An RF match network has a 3.2 MHz branch on its left and a 40.68 MHz branch on its right. This earthed wall parts their input ends, so that little power crosses over. Datum: x centreline, y case front, z mounting plate's underside, in mm.
- Deck above: underside z 325, M4 clearance at x 10, y 25/70/182, screws from above.
- Load capacitors hang from the deck at y 128: 73 diameter at x −44, down to z 185; 55 diameter at x 44, down to z 210. They carry up to 0.7 kV peak; allow 1 mm of air per kV.
- A trap capacitor, 20 diameter and 20 long, hangs from this part at x 10, y 26, its upper face at z 229.2. It has an M4 thread and passes 6.2 A to earth.
- A cross wall meets the right face, x 1, with M4 threads at y 168, z 250/300.
- 400 a year.

To screen one branch from the other, the wall hides the whole length of the shorter load capacitor: it reaches from the deck down to z 209.2, and from y 12 to 192. It is 2 mm 5052-H32 aluminium, laser cut and bent, with a conductive conversion coat so that its joints earth. On the centreline it keeps 6.5 mm from the larger capacitor, where 0.7 mm would do.

The top flange is 20 mm deep and carries three M4 clinch nuts. It is interrupted from y 88 to 168, because it reaches x 19 and the right capacitor begins at x 16.5.

The trap capacitor takes up y 16 to 36 and would run into the wall's lower front corner. That corner is therefore cut away up to y 45. The edge above it is bent into a second flange, to which the capacitor's end is screwed, so its 6.2 A passes straight into the earthed sheet.

The model, in OpenSCAD:

```openscad
// Divider.

$fn = 96;
eps = 0.01;

CLEAR_4 = 4.5;
CLINCH_4 = 5.4;  // hole
T = 2;  // all sheet is bent to an inner radius of its thickness
RELIEF = 2.5 * T;
LIP = 20;  // a flange and its screw line, from the outer corner
EDGE = 11;
DECK_Z = 325;
BAFFLE_Y = 179;
DIVIDER_Y = [12, 192];
FEED_Y = 56;
LOAD_Y = 128;
CAP = [55, 115];
STRAP_T = 0.8;
HF_STRAP_Z = DECK_Z - CAP[1] - STRAP_T;
TRAP_PITCH = 6;
TRAP_TURNS = 5;
TRAP_CAP = [20, 20];
TRAP_X = EDGE - T / 2;
TRAP_Y = FEED_Y - TRAP_TURNS * TRAP_PITCH;
TRAP_Z = HF_STRAP_Z + TRAP_CAP[1];

DECK_DIVIDER = [for (y = [25, 70, 182]) [TRAP_X, y, DECK_Z + T]];
DIVIDER_BAFFLE = [for (z = [250, 300]) [-T / 2, BAFFLE_Y - EDGE, z]];
DIVIDER_TRAP = [[TRAP_X, TRAP_Y, TRAP_Z + T]];

x = -T / 2;
y0 = DIVIDER_Y[0];
y1 = DIVIDER_Y[1];
step = 2 * TRAP_Y - y0;
DECK_FLANGES = [[y0, LOAD_Y - 40], [LOAD_Y + 40, y1]];  // clear of the capacitor
TRAP_FLANGE = [y0, step];  // grounds the trap

// A flat rectangle of sheet, in y and z.
module sheet(u, v) {
    translate([u[0], v[0]]) square([u[1] - u[0], v[1] - v[0]]);
}

// The strip that a bend and its reliefs take from the sheet; back is the side of z where the sheet lies.
module relief(span, z, back) {
    translate([span[0] - RELIEF, back > 0 ? z - eps : z - RELIEF])
        square([span[1] - span[0] + 2 * RELIEF, RELIEF + eps]);
}

module bend_section() {
    steps = $fn / 4;
    function arc(r, from, to) = [
        for (i = [0 : steps])
            let (a = from + (to - from) * i / steps)
            [2 * T + r * cos(a), 2 * T + r * sin(a)]
    ];
    polygon(concat(
        [[LIP, 0], [LIP, T]],
        arc(T, 270, 180),
        [[T, RELIEF + eps], [0, RELIEF + eps]],
        arc(2 * T, 180, 270)
    ));
}

// A square bend. Its outer corner runs along span; the sheet lies toward back, the flange toward +x.
module flange(span, z, back) {
    translate([x, span[1], z])
        rotate([90, 0, 0])
            linear_extrude(span[1] - span[0])
                if (back > 0) bend_section();
                else mirror([0, 1]) bend_section();
}

// Holes through the sheets under these seats.
module pierce(places, d, turn = [0, 0, 0]) {
    for (p = places)
        translate(p) rotate(turn)
            translate([0, 0, -2 * T - eps])
                cylinder(d = d, h = 2 * T + 2 * eps);
}

difference() {
    union() {
        translate([x, 0, 0])
            rotate([90, 0, 90])
                linear_extrude(T)
                    difference() {
                        union() {
                            sheet(DIVIDER_Y, [TRAP_Z, DECK_Z]);
                            sheet([step + RELIEF, y1], [HF_STRAP_Z, DECK_Z]);
                        }
                        for (span = DECK_FLANGES) relief(span, DECK_Z, -1);
                        relief(TRAP_FLANGE, TRAP_Z, 1);
                    }
        for (span = DECK_FLANGES) flange(span, DECK_Z, -1);
        flange(TRAP_FLANGE, TRAP_Z, 1);
    }
    pierce(DECK_DIVIDER, CLINCH_4);
    pierce(DIVIDER_BAFFLE, CLEAR_4, [0, -90, 0]);
    pierce(DIVIDER_TRAP, CLEAR_4);
}
```
